A floor robot's suction fan needs its lower housing. Take the fan's axis and the motor's mounting face as datum, z upward, in mm.

The motor hangs below z 0. It has a 10 boss, 1.8 high, and two M2.5 × 5 screws at x ±8, with heads 5 across and 2.1 high; its threads are 3.6 deep. The impeller is 60 in diameter and, outside its inlet, occupies z 3 to 12.2. Its underside is hollowed up to z 4.8 within a radius of 10.7. It turns clockwise seen from above, at 13,000 rpm. A cover closes the housing for good at z 13.2 and carries it, with the 62 g motor. Its underside is flat but for a rib that locates the housing, 0.8 deep and 1.2 wide, which runs 0.12 inside the walls. Air should leave toward −y. Stay within 44 of the axis in x and 42 in y, and clear of the cover's three rubber mounts, 12 across, at (−28, 37), (34, 36) and (2, −44). The air is filtered but may be warm. 50,000 a year.

The housing collects air all round the impeller and leads it out at one side, a shape for injection moulding. ABS suits the warm, light duty and can be welded to a cover of the same plastic. The weld is ultrasonic. A flat rim would weld poorly, as the heat would spread over its whole 2 mm width, so a pointed ridge runs along its middle, 0.4 mm high and 0.85 mm wide at the foot. The ridge melts first: its section of 0.18 mm², spread over the rim, leaves a film of only 0.09 mm under the cover. The model shows the rim as moulded, before the weld.

The floor is 2 mm thick. The 5 mm screws then enter the motor by 3 mm of its 3.6, and their heads end at z 4.1, inside the impeller's hollow. A 10.1 mm hole centres the motor.

The wall is built from arcs of 34, 36.8 and 39.6 mm radius that open in the direction of rotation. The gap to the impeller grows from about 2 mm at the tongue to 11 mm at the outlet, as more air joins. The outlet is 19 mm wide and 11.2 mm high and ends at y −40. The tongue is rounded. Walls are 2 mm with 1° draft, and the corner at the floor has a 1 mm radius.

The model, in CadQuery:

```python
"""Fan scroll."""

import math
import cadquery as cq

THIN = 2
SHUT = 3.5  # degrees, of edges along which the halves of a mould shut on each other
THIN_COVE = THIN / 2
SCREW_PLAY = 0.2  # of machine screws in their holes
BIG_MOTOR = (27.7, 32.6, 10, 8, 2.5)
VOLUTE_R, VOLUTE_STEP, OUTLET, SCROLL_H = 34, 2.8, (22, -40), 13.2
RIDGE_H, RIDGE_TIP = 0.4, 0.05  # height and width at the tip of the ridge that melts in the weld; its sides slope at 45 degrees
TONGUE_R = 4
SIDES = (1, -1)
FAR = 220  # beyond the body


def drafted(outline, z0, z1, draft):
    """An extrusion that has the outline at z0 and narrows toward z1."""
    prism = outline.extrude(abs(z1 - z0), taper=draft)
    if z1 < z0:
        prism = prism.mirror("XY")
    return prism.translate((0, 0, z0))


def polar(centre, r, angle):
    """The point at the angle, in degrees, on a circle."""
    a = math.radians(angle)
    return centre[0] + r * math.cos(a), centre[1] + r * math.sin(a)


def volute(t=0, end=0):
    """Plan of the scroll's room, grown by t, with its outlet longer by end."""
    s, r = VOLUTE_STEP, VOLUTE_R + t
    centres = [(-s / 2, s / 2), (s / 2, s / 2), (s / 2, -s / 2)]
    # the rounded tongue between the last arc and the outlet
    tongue_r = TONGUE_R - t
    tongue = math.degrees(math.acos((OUTLET[0] - TONGUE_R - centres[0][0]) / (VOLUTE_R + TONGUE_R)))
    tip = polar(centres[0], VOLUTE_R + TONGUE_R, -tongue)
    first = polar(centres[2], r + 2 * s, 0)
    return (
        cq.Workplane("XY")
        .moveTo(*first)
        .threePointArc(polar(centres[2], r + 2 * s, 45), polar(centres[2], r + 2 * s, 90))
        .threePointArc(polar(centres[1], r + s, 135), polar(centres[1], r + s, 180))
        .threePointArc(polar(centres[0], r, 270 - tongue / 2), polar(centres[0], r, -tongue))
        .threePointArc(polar(tip, tongue_r, 90 - tongue / 2), polar(tip, tongue_r, 0))
        .lineTo(OUTLET[0] - t, OUTLET[1] - end)
        .lineTo(first[0], OUTLET[1] - end)
        .close()
    )


room = drafted(volute(0, 3), SCROLL_H, THIN, 1).faces("<Z").edges().fillet(THIN_COVE)
outlet_end = drafted(
    cq.Workplane("XY").center(0, (OUTLET[1] + FAR) / 2).rect(2 * FAR, FAR - OUTLET[1]), SCROLL_H, 0, SHUT
)
scroll = drafted(volute(THIN, 1), SCROLL_H, 0, 1).cut(room).intersect(outlet_end)

# the ridge along the middle of the rim, which stops just short of the outlet's end
top, middle = SCROLL_H + RIDGE_H, THIN / 2
ridge = drafted(volute(middle + RIDGE_TIP / 2 + RIDGE_H, -0.2), SCROLL_H, top, 45).cut(
    drafted(volute(middle - RIDGE_TIP / 2, 3), top, SCROLL_H - 1, 45)
)
scroll = scroll.union(ridge)

scroll = scroll.cut(cq.Workplane("XY").circle((BIG_MOTOR[2] + 0.1) / 2).extrude(THIN))
scroll = scroll.cut(
    cq.Workplane("XY")
    .pushPoints([(s * BIG_MOTOR[3], 0) for s in SIDES])
    .circle((BIG_MOTOR[4] + SCREW_PLAY) / 2)
    .extrude(THIN)
)

result = scroll
```
